On a fixed 6.29 mm steel axle, an omni wheel of a robot cart needs something to run against on its inboard side. Measured outward from the face of the axle's aluminium support, the wheel's nylon flank starts at 11 mm, has an 8 mm bore, and carries screw heads of 5.7 mm diameter and 1.65 mm height on a 16 mm circle; the wheel should keep 0.2 mm of end play here. The rollers let the wheel slide sideways, so the thrust is only about 7 N, at walking speed, indoors and without any oiling; four a year are wanted.

Running dry against nylon and steel suggests acetal, which slides without oil and turns cleanly from rod.

The length is the 11 mm gap less the end play: 10.8 mm. Both ends are faced, because this length sets the play.

The outside diameter has to sit between two limits. It must exceed the wheel's 8 mm bore, or the sleeve would slip inside. It must also stay within the screw heads, whose inner edges lie 5.15 mm from the axis. At 9.5 mm it clears them by 0.4 mm and bears on a ring of about 20 mm², so 7 N gives roughly 0.35 MPa.

The 6.5 mm bore is loose on the axle, so the sleeve may turn or stand still. Its edges are chamfered by 0.3 mm to slide on easily.

The model, in CadQuery:

```python
"""Thrust sleeve."""

import cadquery as cq

EDGE_BREAK = 0.3
LEDGE = 6
CHASSIS_W = 200
BASE_Y = CHASSIS_W / 2 + LEDGE
OMNI_Y = 132
DISC_T = 12
SPACER_T = 6
END_PLAY = 0.2
SUPPORT_Y = BASE_Y
SLEEVE_D, SLEEVE_BORE = 9.5, 6.5
SLEEVE_L = OMNI_Y - SPACER_T / 2 - DISC_T - END_PLAY - SUPPORT_Y


sleeve = (
    cq.Workplane("XY")
    .circle(SLEEVE_D / 2)
    .circle(SLEEVE_BORE / 2)
    .extrude(SLEEVE_L)
    .faces("|Z")
    .edges(cq.selectors.RadiusNthSelector(0))
    .chamfer(EDGE_BREAK)
)

result = sleeve
```
